- Frame of a wall-hung battery module; 3,000 a year, dry cabinet.
- Datum: x from the centre, z up from the module's base, f forward from the panel.
- Panel: M5 screws, heads to 9.5, stand at x ±35, z 197. Others are driven from the front.
- Two packs, 1 kg each, 62 × 140 × 96, centred at x ±32, stand at z 39.5 and slide out forwards. Shock 30 g.
- Board 122 × 25, its upper corners cut away outside x ±49.5 above z 20.5: back at f 71, centre z 22.5; screws (x, z) at (-34, 15.8), (5.5, 23.5), (49, 15.8). Wires rise to it at x -14.
- Cover: 4.5 mm pivots at f 95.5, z 10, outside knuckles at x ±62.8. Open, it presses 300 N per side at f 100.
- Shut, its 1.2 mm top flange has its underside at z 183.8 and must be caught at f 95.5, x ±54, in notches 17.6 wide. Release: 20 N at most, against fixed tabs at z 177.5.

Back, shelf, board wall and foot are one folded strip of 1.5 mm S355, punched, bent and powder coated. That needs no large die.

Cheeks folded from the back guide the packs and run down to the pivots, so the 300 N acts in their plane. Shelf tenons, tack welded into the cheeks, carry the packs' shock there too. A 7 mm divider parts the packs.

Keyholes with 10 mm eyes take the standing screws. Two lower lugs have holes at x ±55, z 26, reached through 10 mm holes in the board wall.

The latches are arms of the same sheet, 19 mm wide and about 100 mm long. At 20 N the root sees 20 × 102 / 7.1 ≈ 290 MPa, below the 355 MPa yield. Each barb is a louvre 2.2 mm high and open beneath: the crown of its square face covers only the upper 0.5 mm of the flange's 1.2 mm, its two legs the full height. That is 5.6 mm² in all, on which a pack's whole 300 N at 30 g would bear with some 54 MPa. Its front is a ramp, over which the cover snaps shut. Pivot holes are 4.9 mm, which leaves play for the coat.

The part in CadQuery (millimetres):

```python
"""Chassis.

y runs back from the cover's face to the panel at y = 102, so f = 102 - y.
The latch arms are drawn as the shut cover holds them; free, they stand 1 degree higher, to press on its flange.
"""

from math import sqrt
import cadquery as cq

WIDTH, HEIGHT, DEPTH = 135, 202, 110
CT = 1.2
TOP = 185
LATCH_X = 54
NOTCH_Y = 6.5
T, RELIEF = 1.5, 2
THUMB_R, THUMB_CORNER, CURL = 8, 7, 3.25
CURL_Y = 2 * T - THUMB_R
BACK, HALF = DEPTH - THUMB_R, 65
WALL_Y, FOOT_Z = 34.5, 7.5
SHELF, SHELF_X, FOOT_Y = 39.5, HALF - T - 0.2, 14.5
EAR_Y, CORNER_R = (2, 17.5, 31), 3
CHEEK_Z, CHEEK_LOW, CHEEK_Y, GUIDE_Z = (46, 168), 34.5, 88, 60
CHEEK = [(EAR_Y[0], 0), (EAR_Y[1], 0), (EAR_Y[1], FOOT_Z), (EAR_Y[2], FOOT_Z), (EAR_Y[2], CHEEK_LOW), (CHEEK_Y, CHEEK_LOW),
         (CHEEK_Y, GUIDE_Z + CHEEK_Y - WALL_Y), (WALL_Y, GUIDE_Z), (EAR_Y[0], GUIDE_Z)]
TENON_Y, MORTISE_Y = (42, 54), (41.5, 54.5)
DIVIDER_Y, DIVIDER_H, DIVIDER_CUT = (48, 76), 7, (-3, 18)  # the opening clears the brake's die
PIVOT_Y, PIVOT_Z = 6.5, 10
ARM_TOP, ARM_STEP_Y, ROOT_Z = TOP - CT, 29, 179.5
BARB, BARB_Y = (9, 5.5, 2.2), NOTCH_Y - 0.2
DIMPLE_Y, DIMPLE = 83, (8, 2, 1.5)
RETAINER_X, RETAINER_Y = 24, 79
LUG_X, LUG_W = 35, 16
SLOT_D, EYE_D, SLOT_Z, EYE_Z = 5.3, 10, 197, 189  # keyholes for M5 panel screws
LOW_LUG_X, LOW_LUG_Z = 55, 19.5
LOW_HOLE_Z = 26
SHELF_NOTCH_Y = 77
WIRE_GAP = 34
PIVOT_HOLE = 4.9
MAIN_Z = 22.5
MAIN_SCREWS = [(-34, -6.7), (5.5, 1), (49, -6.7)]
STANDOFF_D = 4.2
TERMINAL_AT = (-14.3, -7.2)


def block(xs, ys, zs):
    """A box between two values on each axis."""
    spans = (xs, ys, zs)
    return cq.Workplane(origin=tuple(a for a, b in spans)).box(*(b - a for a, b in spans), centered=False)


def strip(plane, span, t, *path):
    """Bent sheet: its middle line on a plane, and its span along that plane's normal."""
    points = [cq.Vector(*p) for p in path]
    steps = [(b - a).normalized() for a, b in zip(points, points[1:])]
    left, right = [], []
    for i, step in enumerate(steps):
        # Each flat stops where its bends begin
        start = points[i] + step * (1.5 * t if i > 0 else 0)
        end = points[i + 1] - step * (1.5 * t if i < len(steps) - 1 else 0)
        side = cq.Vector(-step.y, step.x) * (t / 2)
        left += [start + side, end + side]
        right += [start - side, end - side]
    outline = cq.Workplane(plane).workplane(offset=span[0]).moveTo(left[0].x, left[0].y)
    for i, p in enumerate(left + right[::-1]):
        if i == 0:
            continue
        if i % 2 == 0 and i != len(left):
            outline = outline.tangentArcPoint((p.x, p.y), relative=False)
        else:
            outline = outline.lineTo(p.x, p.y)
    return outline.close().extrude(span[1] - span[0])


def ridge(plane, length, width, height):
    """The shape of an emboss, with walls at 45 degrees."""
    return cq.Workplane(plane).slot2D(length + 2 * height, width + 2 * height).extrude(height, taper=45)


back, shelf, wall, foot, arm = BACK - T / 2, SHELF - T / 2, WALL_Y + T / 2, FOOT_Z + T / 2, ARM_TOP - T / 2
arm_x, relief_z = LATCH_X - THUMB_R, FOOT_Z + 2.5 * T

# The right half: foot, board wall, shelf and back
chassis = strip("YZ", (0, HALF), T, (FOOT_Y, foot), (wall, foot), (wall, shelf), (back, shelf), (back, ROOT_Z))
for zs in ((0, relief_z), (CHEEK_LOW - 1, SHELF)):
    chassis = chassis.cut(block((SHELF_X, HALF), (0, BACK), zs))
chassis = chassis.cut(
    block((LOW_LUG_X - LUG_W / 2 - RELIEF, HALF), (SHELF_NOTCH_Y, BACK), (0, CHEEK_Z[0] - 2 * T))
)

# Mounting lugs
lugs = (
    cq.Workplane("XZ", origin=(0, BACK, 0))
    .pushPoints([(LUG_X, HEIGHT - LUG_W), (LOW_LUG_X, LOW_LUG_Z + LUG_W)])
    .rect(LUG_W, 2 * LUG_W)
    .extrude(T)
    .edges("|Y")
    .fillet(CORNER_R)
)
keyhole = (
    cq.Workplane("XZ", origin=(0, BACK, 0))
    .pushPoints([(LUG_X, (EYE_Z + SLOT_Z) / 2)])
    .slot2D(SLOT_Z - EYE_Z + SLOT_D, SLOT_D, 90)
    .extrude(T)
)
eye = cq.Workplane("XZ", origin=(LUG_X, BACK, EYE_Z)).circle(EYE_D / 2).extrude(T)
low_hole = cq.Workplane("XZ", origin=(LOW_LUG_X, BACK, LOW_HOLE_Z)).circle(SLOT_D / 2).extrude(T)
chassis = chassis.union(lugs.cut(keyhole).cut(eye).cut(low_hole))

# Screw and driver reach the lower lug through the board wall
chassis = chassis.cut(
    cq.Workplane("XZ", origin=(LOW_LUG_X, WALL_Y + T, LOW_HOLE_Z)).circle(EYE_D / 2).extrude(T)
)

# The cheek is folded from the back: it guides the pack and ends in the hinge ear
chassis = chassis.cut(
    block((HALF - 2.5 * T, HALF), (CHEEK_Y, BACK), (CHEEK_Z[0] - 2 * T, CHEEK_Z[1] + 2 * T))
)
chassis = chassis.union(
    strip("XY", CHEEK_Z, T, (HALF - 3 * T, back), (HALF - T / 2, back), (HALF - T / 2, CHEEK_Y))
)
cheek = (
    cq.Workplane("YZ", origin=(HALF - T, 0, 0))
    .polyline(CHEEK)
    .close()
    .extrude(T)
    .edges("|X")
    .filter(lambda e: e.Center().z < 1 or e.Center().y < PIVOT_Y)
    .fillet(CORNER_R)
)
chassis = chassis.union(cheek)

# The shelf's tenon lies in a mortise of the cheek, and is tack welded there
chassis = chassis.cut(block((SHELF_X, HALF), MORTISE_Y, (SHELF - T, SHELF - T + RELIEF)))
chassis = chassis.union(block((SHELF_X, HALF), TENON_Y, (SHELF - T, SHELF)))

# Pack retainer
retainer = strip("YZ", (0, RETAINER_X), T, (back, ROOT_Z), (back, arm), (RETAINER_Y, arm))
chassis = chassis.union(retainer.edges("|Z").edges("<Y").edges(">X").fillet(CORNER_R))

# Spring arm and its dimple
chassis = chassis.union(strip("YZ", (arm_x, HALF), T, (back, ROOT_Z), (back, arm), (0, arm)))
chassis = chassis.cut(block((LATCH_X + THUMB_R, HALF), (0, ARM_STEP_Y), (ROOT_Z, TOP)))
dimple = ridge(cq.Plane(((arm_x + HALF) / 2, DIMPLE_Y, ARM_TOP - T), (1, 0, 0), (0, 0, -1)), *DIMPLE)
chassis = chassis.union(dimple).cut(dimple.translate((0, 0, T)))

# Round thumb tab; its rim is curled down about one straight line
tab = (
    cq.Workplane("XY", origin=(LATCH_X, CURL_Y - CURL + THUMB_R, ARM_TOP - T))
    .rect(2 * THUMB_R, 2 * THUMB_R)
    .extrude(T)
    .edges("|Z")
    .fillet(THUMB_CORNER)
    .cut(block((LATCH_X - THUMB_R, LATCH_X + THUMB_R), (CURL_Y - CURL, CURL_Y), (ARM_TOP - T, ARM_TOP)))
)
chassis = chassis.union(tab)
sections = []
for angle in (0, 20, 40, 58, 72, 82, 88, 90):
    to_tip = CURL * (1 - angle / 90)
    section = cq.Plane(cq.Location((LATCH_X, CURL_Y, ARM_TOP - 2 * T), (90 + angle, 0, 0)))
    sections.append(
        cq.Workplane(section)
        .center(0, 1.5 * T)
        .rect(2 * (THUMB_R - THUMB_CORNER + sqrt(to_tip * (2 * THUMB_CORNER - to_tip))), T)
        .val()
    )
chassis = chassis.union(cq.Workplane(obj=cq.Solid.makeLoft(sections)))

# The barb is a louvre: a ramp in front, and a square cut face before the edge of the cover's flange
length, width, height = BARB
barb = cq.Workplane(
    obj=cq.Solid.makeWedge(length, height, width, height, 0, length - height, 0).moved(
        cq.Location((LATCH_X - length / 2, BARB_Y, ARM_TOP), (90, 0, 0))
    )
)
chassis = chassis.union(barb).cut(barb.translate((0, 0, -T)))
chassis = chassis.mirror("YZ", union=True)

# Divider between the packs, bent up out of the shelf
chassis = chassis.cut(
    block(DIVIDER_CUT, (DIVIDER_Y[0] - RELIEF, DIVIDER_Y[1] + RELIEF), (SHELF - T, SHELF))
)
chassis = chassis.union(
    strip("XZ", (-DIVIDER_Y[1], -DIVIDER_Y[0]), T, (-3 * T, shelf), (0, shelf), (0, SHELF + DIVIDER_H))
)

# Way in for the field wires, and holes for the standoffs
chassis = chassis.cut(
    block((TERMINAL_AT[0] - WIRE_GAP / 2, TERMINAL_AT[0] + WIRE_GAP / 2), (0, WALL_Y + T), (0, relief_z))
)
chassis = chassis.cut(
    cq.Workplane("XZ", origin=(0, WALL_Y + T, MAIN_Z)).pushPoints(MAIN_SCREWS).circle(STANDOFF_D / 2).extrude(T)
)
chassis = chassis.cut(
    cq.Workplane("YZ", origin=(0, PIVOT_Y, PIVOT_Z)).circle(PIVOT_HOLE / 2).extrude(WIDTH / 2, both=True)
)

result = chassis
```
